The back of a knee damper is visible and needs a cover that also houses the charging point. The barrel is 32 mm wide with 12 mm rear corner radii, its back face lies 16 mm behind its axis, and its oil can reach 105 °C. Measure down from its top face and from its axis. M3 tapped holes lie in both flanks, 57 mm down and 15.5 mm ahead of the axis. A charging flap, 21 mm wide, 12 mm at its hinge, and 36 mm long, hinges on a 1.5 x 20 mm pin, 19 mm down and 19.8 mm behind the axis; shut, it slopes outward by 16 degrees going down. Under it go a magnetic socket, 8 mm across and 4 mm deep, 25 mm from the hinge, and a 3 x 2 mm magnet at 16 mm. The socket's lead leaves downward. Frame cheeks stand 21 mm either side of the axis, and the screw heads must clear them too. Volume is 3,000 a year.

Heat and small details choose the process: PBT-GF30 tolerates the warm barrel, and moulding forms the flap's recess, socket pocket and hinge in one piece at 3,000 a year.

The inside follows the barrel with 0.05 mm of play at the back, which the draft opens to about 0.2 mm at the screws, so the cover locates itself. Two straps run forward along the flanks to the screws. Their outer faces stand 2 mm off the barrel, and with 1.65 mm button heads the total half width is 19.65 mm, which leaves 1.4 mm to each cheek.

The recess has about 0.3 mm round the flap and runs on 4 mm below it, so a fingertip can lift the edge. The socket lies flush in the recess floor; a hole behind it and a notch in the bottom wall let the lead out. The lower walls of the pockets flare, so that they release straight backward from the mould although the flap slopes. The outer walls are nominally 2 mm, with the back hollowed out behind them; the recess floor is 1.3 mm and the pockets' walls are about 1 mm. Left solid, the shoulders beside the flap would be up to 5 mm thick and leave sink marks on the visible back, so the core hollows them too: about 2 mm stays toward the outside and about 1.5 mm beside the recess. Round the hinge pin they stay solid, and there the pin's own hole cores them. The recess's two rounded lower corners are also still solid, about 4 mm thick, and may leave sink marks. Before the mould is cut, the core must be carried into them too, to leave about 2 mm. Two slides form the flanks, straps and cross holes.

The model, in CadQuery:

```python
"""Rear cover. It rides on the damper's back. The charging socket lies flush in the floor of a recess, which runs on below the flap to take a fingertip.
The origin lies on the barrel's axis, 140 mm below its top face; x points back and z up."""

import math
import cadquery as cq

BARREL_HALF = 16
BARREL_ROUND = 12
BARREL_TOP = 140
BLOCK_FRONT = -31
REAR_ROWS = [(77, -10, 10, -4, 27, 3.5, 8), (85, -17.5, 17.5, -4, 32, 4, 8), (106, -17.5, 17.5, -4, 26.5, 4, 8), (124, -13, 13, -4, 21, 4, 8), (135, -7, 7, -4, 18, 4, 8)]
REAR_EDGE = [(8, 70), (8, 106), (10, 113), (10, 140)]  # ahead of it only the straps cover the barrel
REAR_SCREW = (-15.5, 83)
FLAP_HINGE, FLAP_SLOPE, FLAP_L, FLAP_HALF, FLAP_DOT = (19.8, 121), 16, 34, 10.5, 16
FLAP_KNUCKLE = 1.8
FLAP_TONGUE = 6
FLAP_PIN = (1.5, 20)
CATCH, CHARGE_SOCKET, CHARGE_DROP = (3, 2), (8, 4), 25
DRAFT = math.tan(math.radians(1))
UPRIGHT = cq.Plane(origin=(0, 0, 0), xDir=(0, 0, 1), normal=(1, 0, 0))  # rows run up z


def even(rows, count):
    """Rows at even steps, on curves that pass through the given ones and never overshoot them."""
    steps = [math.hypot(b[0] - a[0], max(abs(v - u) for u, v in zip(a[1:5], b[1:5]))) for a, b in zip(rows, rows[1:])]
    rates = [[(v - u) / h for u, v in zip(a, b)] for a, b, h in zip(rows, rows[1:], steps)]
    slopes = [rates[0], *([2 * p * q / (p + q) if p * q > 0 else 0 for p, q in zip(a, b)] for a, b in zip(rates, rates[1:])), rates[-1]]
    for i in range(count):
        s, k = i * sum(steps) / (count - 1), 0
        while k < len(steps) - 1 and s > steps[k]:
            s, k = s - steps[k], k + 1
        t, h = s / steps[k], steps[k]
        yield [(1 + 2 * t) * (1 - t) ** 2 * a + t * (1 - t) ** 2 * h * p + t * t * (3 - 2 * t) * b + t * t * (t - 1) * h * q
               for a, b, p, q in zip(rows[k], rows[k + 1], slopes[k], slopes[k + 1])]


def ring(row, count=28):
    """Points round one section, from its underside. A fullness of 2 is an ellipse, 6 nearly square."""
    x, y0, y1, z0, z1, n, mid = row
    points = []
    for k in range(count):
        c, s = math.sin(k * math.tau / count), -math.cos(k * math.tau / count)
        high = z1 - mid if s > 0 else mid - z0
        r = (abs(c) ** n + abs(s) ** n) ** (-1 / n)
        points.append(cq.Vector(x, (y0 + y1) / 2 + (y1 - y0) / 2 * r * c, mid + high * r * s))
    return points


def body(rows, wall=0.0, count=14):
    """A smooth solid through rows, drawn in by wall. Its ends are shut square."""
    rings = [ring(r) for r in even(rows, count)]
    spans = [sum((r[k] - r[(k + 1) % len(r)]).Length for r in rings) / count for k in range(len(rings[0]))]
    knots = [sum(spans[:k]) for k in range(len(spans) + 1)]
    sections = []
    for i, points in enumerate(rings):
        moved = []
        for k, p in enumerate(points):
            out = (points[(k + 1) % len(points)] - points[k - 1]).cross(rings[min(i + 1, count - 1)][k] - rings[max(i - 1, 0)][k]).normalized()
            step = out * -wall
            if wall and i in (0, count - 1):
                along, across = wall if i == 0 else -wall, cq.Vector(0, out.y, out.z)
                step = cq.Vector(along, 0, 0) - across * ((wall + along * out.x) / across.Length ** 2)
            moved.append(UPRIGHT.toWorldCoords(p + step))
        sections.append(cq.Wire.assembleEdges([cq.Edge.makeSpline(moved, periodic=True, parameters=knots)]))
    return cq.Workplane(obj=cq.Solid.makeLoft(sections))


def outline(*corners):
    """A closed sketch through corners (x, y) and rounded corners (x, y, radius)."""
    points = [c[:2] for c in corners]
    sketch = cq.Sketch().polygon([*points, points[0]])
    for x, y, radius in (c for c in corners if len(c) == 3):
        sketch = sketch.reset().vertices(cq.selectors.NearestToPointSelector((x, y, 0))).fillet(radius)
    return sketch.reset()


def along_y(sketch, y0, y1):
    """A sketch in (x, z), extruded from y0 to y1."""
    return cq.Workplane("XZ", origin=(0, y0, 0)).placeSketch(sketch).extrude(y0 - y1)


def along_z(sketch, z0, z1):
    return cq.Workplane("XY", origin=(0, 0, z0)).placeSketch(sketch).extrude(z1 - z0)


def between(floor, mouth, z, depth):
    """A straight-walled solid from the floor at z to the mouth, depth above it."""
    return (
        cq.Workplane("XY", origin=(0, 0, z))
        .placeSketch(floor, mouth.moved(cq.Location(cq.Vector(0, 0, depth))))
        .loft(ruled=True)
    )


SIDES = (-1, 1)
FLAP_PLACE = cq.Location(cq.Vector(FLAP_HINGE[0], 0, FLAP_HINGE[1]), cq.Vector(0, 1, 0), 90 - FLAP_SLOPE)  # from the hinge: x down the flap, z outward


def flap_outline(gap, longer=0):
    half = [(-FLAP_KNUCKLE - gap, FLAP_TONGUE + gap, 0.5), (3, FLAP_TONGUE + gap, 3), (12, FLAP_HALF + gap, 10), (FLAP_L + gap + longer, FLAP_HALF + gap, 8)]
    return outline(*half, *[(x, -y, r) for x, y, r in half[::-1]])


def flap_recess():
    """The flap's recess, with pockets for the charging socket, its lead and the magnet. Their lower walls flare, so that they draw along x."""
    flare = math.tan(math.radians(FLAP_SLOPE)) + 2 * DRAFT
    recess = between(flap_outline(0.3, 4), flap_outline(0.45, 4 + 8 * flare), -FLAP_KNUCKLE, 8)
    for drop, (d, depth) in ((CHARGE_DROP, CHARGE_SOCKET), (CHARGE_DROP, (5, CHARGE_SOCKET[1] + 1.5)), (FLAP_DOT, CATCH)):
        pocket = (
            cq.Workplane("XY", origin=(drop, 0, -FLAP_KNUCKLE - depth))
            .circle(d / 2 + 0.05)
            .workplane(offset=depth)
            .center(depth * flare / 2, 0)
            .circle((d + depth * flare) / 2 + 0.05)
            .loft(ruled=True)
        )
        recess = recess.union(pocket)
    return cq.Workplane(obj=recess.val().moved(FLAP_PLACE))


def rear_seat():
    """The barrel's section, with the core's draft."""
    half, front = BARREL_HALF + 0.05, 2 * BLOCK_FRONT
    back, ahead = half - DRAFT * 0.55 * BARREL_ROUND, half + DRAFT * 0.55 * (half - BARREL_ROUND - front)
    return outline((front, -ahead), (half, -back, BARREL_ROUND), (half, back, BARREL_ROUND), (front, ahead))


def rear_notch():
    """For the charging socket's lead."""
    return along_z(outline((10, -3.4), (23, -2.7, 2.5), (23, 2.7, 2.5), (10, 3.4)), 40, REAR_ROWS[0][0] + 4)


def rear_side(inset=0.0):
    """The cover seen along y: its end walls lean together."""
    low, high = REAR_ROWS[0][0] + inset, REAR_ROWS[-1][0] - inset
    return along_y(outline((0, low + 0.1), (40, low + 1.1), (40, high - 1.1), (0, high - 0.1)), -25, 25)


def rear_hollow():
    """It runs on into the shoulders beside the recess, save round the hinge pin and at the recess's lower corners. All its walls let the core draw forward."""
    floor, flare = -FLAP_KNUCKLE - 1.3, math.tan(math.radians(FLAP_SLOPE)) + 2 * DRAFT
    backing = between(flap_outline(1.8, 25), flap_outline(1.8 + 9 * DRAFT, 25), floor, 9)  # leaves 1.5 mm beside the recess
    backing = backing.union(along_y(outline((-3, floor), (2, floor), (2 + 10 * flare, floor + 10), (-3, floor + 10)), -20, 20))  # the hinge pin's seats
    for drop, (d, depth) in ((CHARGE_DROP, CHARGE_SOCKET), (FLAP_DOT, CATCH)):
        backing = backing.union(cq.Solid.makeCone(d / 2 + 0.8, d / 2 + 0.8 + depth / 3, depth, cq.Vector(drop, 0, -FLAP_KNUCKLE - depth - 1)))
    shift = 40 * 2 * DRAFT
    core = (
        cq.Workplane("YZ", origin=(0, 0, 105))
        .rect(31.2, 70)
        .workplane(offset=40)
        .rect(31.2 - 2 * shift, 70 - 2 * shift)
        .loft(ruled=True)
    )
    return body(REAR_ROWS, 2).intersect(rear_side(2)).intersect(core).cut(cq.Workplane(obj=backing.val().moved(FLAP_PLACE)))


tip, z = REAR_SCREW[0] - 5, REAR_SCREW[1]
cover = (
    body(REAR_ROWS)
    .intersect(rear_side())
    .cut(along_y(outline(*REAR_EDGE, (-5, REAR_EDGE[-1][1]), (-5, REAR_EDGE[0][1])), -20, 20))
)
for side in SIDES:  # straps to the screws
    strap = outline((tip, z - 3.8, 2), (REAR_EDGE[0][0] + 2, z - 4.6), (REAR_EDGE[0][0] + 2, z + 4.6), (tip, z + 3.8, 2))
    cover = cover.union(along_y(strap, side * 12, side * (BARREL_HALF + 2)))

hinge_pin = cq.Workplane("XZ", origin=(FLAP_HINGE[0], 0, FLAP_HINGE[1])).circle(FLAP_PIN[0] / 2 + 0.05).extrude(20, both=True)
screws = cq.Workplane("XZ", origin=(REAR_SCREW[0], 0, z)).circle(3.4 / 2).extrude(25, both=True)
cover = (
    cover.cut(rear_hollow())
    .cut(flap_recess())
    .cut(rear_notch())
    .cut(hinge_pin)
    .cut(along_z(rear_seat(), 0, BARREL_TOP))
    .cut(screws)
)

result = cover
```
